Light has to turn a right angle between a circuit board and a fibre ferrule in an optical transceiver, and this part does it, 100,000 times a year. With z 0 on the board and x 0 at the ferrule's face, laser and photodiode rows lie at x 2.5, four at 0.25 pitch centred on each of y ±1.0; their chips and bond wires fill x 2.2 to 5.7, y ±2.8, up to about z 0.4. The ferrule has twelve fibres at 0.25 pitch on z 1.65 and 0.7 guide holes at y ±2.3; a spring clip over the top presses it on with 4 to 12 N and must hook under the far end above z 1.2. The housing leaves 4.3 of height and y ±4.1, and the case reaches 70 °C.

Mirror, lenses and ferrule guides must hold their places to microns, so they are moulded as one piece. Clear PPSU bears the heat, and diamond-turned inserts form the optical faces.

A 45 degree face in an open notch crosses the beam at x 2.5, z 1.65. With an index above 1.6 the resin reflects totally beyond 39 degrees, so the mirror needs no coating.

Twelve lenslets, 0.24 across, face the fibres from a 0.52 deep recess, which keeps them off the ferrule. Twelve more look down from the roof of a 5.4 x 6.2 x 0.5 room, eight of them on lasers and photodiodes.

Two posts, 0.69 in diameter and 1.4 long, enter the guide holes. At the far end a ledge with its underside at z 1.75 holds the clip, and a 0.7 chamfer above leads it on. Round the dies the base keeps a rim at least 0.8 wide for the glue.

CAD program (FreeCAD, mm):

```python
"""Lens block. Stands on the board at z = 0; the ferrule meets its face at x = 0."""

from math import sqrt
import FreeCAD as App
import Part
from FreeCAD import Vector

PLAY = 0.1
PIN_D = 0.7
PIN_PITCH = 4.6
FIBRES = 12
FIBRE_PITCH = 0.25
LENS = (8, 7.8, 3.6)
BEAM = 1.65
MIRROR, DIE_ROOM = 2.5, (5.4, 6.2, 0.5)  # the mirror's distance from the lens's face
FACE_ROOM, LENSLET_D, LENSLET_R = 0.52, 0.24, (0.32, 0.2)  # radii at the fibres and at the dies
BARB = 0.4


def across(points, half):
    """A side view (x, z), carried across the width."""
    corners = [Vector(x, -half, z) for x, z in points]
    side = Part.Face(Part.makePolygon(corners + corners[:1]))
    return side.extrude(Vector(0, 2 * half, 0))


length, width, height = LENS
part = Part.makeBox(length, width, height, Vector(0, -width / 2, 0))
part = part.makeFillet(0.4, [e for e in part.Edges if e.BoundBox.ZLength > height / 2])
part = part.makeFillet(0.3, [e for e in part.Edges if e.BoundBox.ZMin > height - 0.01])
part = part.cut(across([(length - 0.7, height), (length, height - 0.7), (length, height)], width))  # leads the clip on
part = part.cut(Part.makeBox(*DIE_ROOM, Vector(1.1, -DIE_ROOM[1] / 2, 0)))
part = part.cut(
    Part.makeBox(BARB + PLAY, 2 * width, BEAM + PLAY, Vector(length - BARB - PLAY, -width, 0))
)  # the clip snaps under this ledge
# The notch's 45 degree face is the mirror
part = part.cut(
    across(
        [
            (MIRROR - 1.1, height),
            (MIRROR - 0.9, BEAM + 0.9),
            (MIRROR + 0.2, BEAM - 0.2),
            (MIRROR + 0.7, BEAM - 0.2),
            (MIRROR + 0.9, height),
        ],
        2,
    )
)
part = part.cut(Part.makeBox(FACE_ROOM, 3.4, 1, Vector(0, -3.4 / 2, BEAM - 1 / 2)))

sunk = [sqrt(r**2 - (LENSLET_D / 2) ** 2) for r in LENSLET_R]
rows = [(i - (FIBRES - 1) / 2) * FIBRE_PITCH for i in range(FIBRES)]
for r, (x, z) in zip(LENSLET_R, ((FACE_ROOM + sunk[0], BEAM), (MIRROR, DIE_ROOM[2] + sunk[1]))):
    lenslets = [Part.makeSphere(r, Vector(x, y, z), Vector(0, 1, 0)) for y in rows]
    part = part.multiFuse(lenslets).removeSplitter()

# Posts for the ferrule's guide holes: from inserts ground to microns
posts = []
for y in (PIN_PITCH / 2, -PIN_PITCH / 2):
    post = Part.makeCylinder(PIN_D / 2 - 0.005, 1.4, Vector(0, y, BEAM), Vector(-1, 0, 0))
    posts.append(post.makeChamfer(0.1, [e for e in post.Edges if e.BoundBox.XMax < -1.3]))
part = part.multiFuse(posts).removeSplitter()

result = part
Part.show(result)
```
